For a low-priced leisure bicycle we need the handlebar, 20,000 a year.

All positions are from its middle. The stem clamps it over 20 mm to each side, in a 32 mm bore. Shifter, brake levers and grips are bought or moulded for a 22.2 mm bar. The innermost clamp starts at 155 mm, and the grips run from 198 mm to the ends. Overall width with the grips should stay under 700 mm.

Design for a rider who throws 500 N on to one grip, 258 mm from the middle. The bar lives outdoors, in rain and salt air, and bare hands touch it. Keep it light, but don't ask for special tooling.

The clamps ask for two diameters, 32 and 22.2 mm, and a 500 N push bends the bar most near the stem. So the bar is thick in the middle and slim at the ends.

I start from 6061-T6 tube, 32 mm with an 8 mm wall, and turn each arm down with the middle held in a collet. The bar stays straight, so that both arms can be turned. It keeps 32 mm out to 48 mm from the middle, then tapers to 22.2 mm at 145 mm, just before the first clamp. It ends at 320 mm each side.

The 16 mm bore runs right through and leaves a 3.1 mm wall in the arms. The worst section is where the taper ends: 500 N x 113 mm = 56 Nm, which gives about 72 MPa against a yield near 240. At the stem it is about 39 MPa.

Anodising protects the bar and wears well under hands. Turning wastes metal, but it needs no forming dies.

The model, in CadQuery:

```python
"""Handlebar."""

import cadquery as cq

BAR_D, BAR_MIDDLE, BAR_ARM = 22.2, 80, 280
BULGE_D, BULGE_WALL, BAR_TAPER = 32, 8, (8, 105)
SIDES = (-1, 1)


def revolved(profile):
    """A profile of (radius, z) turned about z."""
    return cq.Workplane("XZ").polyline(profile).close().revolve(360, (0, 0, 0), (0, 1, 0))


BAR_PROFILE = [(BAR_D / 2 - 0.5, BAR_ARM), (BAR_D / 2, BAR_ARM - 3), (BAR_D / 2, BAR_TAPER[1]), (BULGE_D / 2, BAR_TAPER[0])]
BAR_END, BAR_ARMS = BAR_MIDDLE / 2 + BAR_ARM, [[(r, s * (BAR_MIDDLE / 2 + z)) for r, z in BAR_PROFILE] for s in SIDES]

inside, (right, left) = BULGE_D / 2 - BULGE_WALL, BAR_ARMS

result = revolved([(inside, -BAR_END), *right, *left[::-1], (inside, BAR_END)])
```
